A robot's double gripper hangs on a carrier that must come off the arm as a unit and go back to the same place. This piece joins carrier and arm. Datum: centre of the adapter's face on the arm, x and y in that face.

- Adapter, 68 mm round: M5 threads at (±12, ±26); a 5 mm pin at (11.1, 11.1), standing 6 mm proud.
- Carrier on the far side, 36 mm wide in y: M5 threads at (−12, 0) and (44, ±9), which can only be reached from the adapter's side.
- A second 5 mm pin, pressed into the carrier, passes through the centre into the adapter.
- The carrier's face stands 10 mm off the adapter's.
- Load: 220 N at 80 mm beyond the piece, in any direction, and 18 Nm of twist.
- 2,000 a year.

The two sets of screws face opposite ways, and that shapes the plate. Three screws go into the carrier from behind. One head lies under the adapter and must vanish; the far two lie outside it, and are sunk alike so that one length of screw serves. Counterbores 5.5 mm deep leave 4.5 mm under them. Four more hold the plate to the adapter from the front. At y ±26 their heads lie 3.7 mm clear of the carrier's sides, so a key reaches them and the gripper comes off whole.

For the same place each time, the centre pin fits a reamed 5 mm hole. The outer pin enters a slot 5.02 mm wide and 0.6 mm longer, pointing at the centre. It fixes the angle without fighting the first pin over their distance.

The bending load is 220 x 0.08 = 18 Nm at the carrier's face, and 220 x 0.09 = 20 Nm at the adapter's, 10 mm further back. Across the narrow span of the adapter's screws, 24 mm, the 20 Nm make about 825 N on two of them. Sideways, the carrier's far screws stand only 18 mm apart, where the 18 Nm make about 980 N on one. Both are little for M5. 6061-T6 plate, 10 mm thick, is milled in two set-ups and tumbled. The outline tapers toward the far carrier screws.

The part in CadQuery (millimetres):

```python
"""Head plate."""

import math
import cadquery as cq

POSE = {"A6": 45}  # the tool's clocking on the flange
CLEAR = {5: 5.5}
LEAD_IN = 0.5
DOWEL_PLAY = 0.02
PIN = 5
PIN_SPARE = 0.6  # the slot is longer by spare: the centre pin places the piece, and the outer pin bears on the flanks
FLANGE_CIRCLE = 31.5  # ISO 9409-1-31.5: seven threads and the pin
FLANGE_PIN = (
    FLANGE_CIRCLE / 2 * math.cos(math.radians(POSE["A6"])),
    FLANGE_CIRCLE / 2 * math.sin(math.radians(POSE["A6"])),
)
HEAD_THICK = 10
HEAD_SCREWS = [(-12, 26), (-12, -26), (12, 26), (12, -26)]
CARRIER_SCREWS = [(-12, 0), (44, 9), (44, -9)]
HEAD_SHAPE = [(-15, -25), (16, -25), (58, -16), (58, 16), (16, 25), (-15, 25)]
HEAD_ROUND = 6

plate = cq.Workplane("XY").polyline(HEAD_SHAPE).close().offset2D(HEAD_ROUND).extrude(HEAD_THICK)

# centre pin and outer pin, with a lead-in from below
plate = (
    plate.faces(">Z")
    .workplane(origin=(0, 0, 0))
    .hole(PIN)
    .pushPoints([FLANGE_PIN])
    .slot2D(PIN + DOWEL_PLAY + PIN_SPARE, PIN + DOWEL_PLAY, POSE["A6"])
    .cutThruAll()
)
plate = plate.edges(cq.selectors.BoxSelector((-5, -5, -1), (16, 16, 1), boundingbox=True)).chamfer(LEAD_IN)

# screws, with the carrier's heads sunk from below
plate = (
    plate.faces("<Z")
    .workplane(origin=(0, 0, 0))
    .pushPoints(CARRIER_SCREWS)
    .cboreHole(CLEAR[5], 9.5, 5.5)
    .pushPoints(HEAD_SCREWS)
    .hole(CLEAR[5])
)

result = plate
```
